- Sits in a small slip clutch, between a friction lining and the springs that load it.
- Must turn with the central stem, so that slipping never reaches the springs or the nut behind them.
- Stem: 8 mm in diameter with two flats 6.5 mm apart.
- Lining on one side: 9.2 mm bore, 16 mm outside. Disc spring on the other: 8.2 mm bore, 16 mm outside.
- The stack sits in a 16.6 mm recess.
- Carries 215 N of spring force, and 0.4 N m from the lining in either direction.
- Dry, indoor use; it slips now and then, at low speed.
- One per device, 120 devices a year.

If the lining rubbed directly on the spring, each slip would drag the spring and nut round and could change the clutch's setting. A flat washer keyed to the stem takes that torque instead.

The outside is 16 mm, equal to the lining and spring, so it backs the full friction face and clears the recess by 0.3 mm all round. The hole is 8.2 mm with flats 6.65 mm apart: 0.15 mm of play lets it slide along the stem as the springs press, with little backlash.

The 0.4 N m bears near the ends of the flats, about 4.7 mm apart, so each contact takes some 85 N. That calls for a hard, flat sheet, and 1 mm stainless 304 does it without plating. It is lasered in one outline and tumbled, so no burr cuts into the lining.

CAD program (CadQuery, mm):

```python
"""Key washer. Turns with the hub's flats, so that a slip never works on the springs and their nut."""

import cadquery as cq

STEM_FLATS = 6.5
CLUTCH_D = 16
CLUTCH_BORE = 8.2
KEY_T = 1
KEY_PLAY = 0.15

bore = (
    cq.Workplane("XY")
    .circle(CLUTCH_BORE / 2)
    .extrude(KEY_T)
    .intersect(
        cq.Workplane("XY").rect(STEM_FLATS + KEY_PLAY, CLUTCH_D).extrude(KEY_T)
    )
)

washer = cq.Workplane("XY").circle(CLUTCH_D / 2).extrude(KEY_T).cut(bore)

result = washer
```
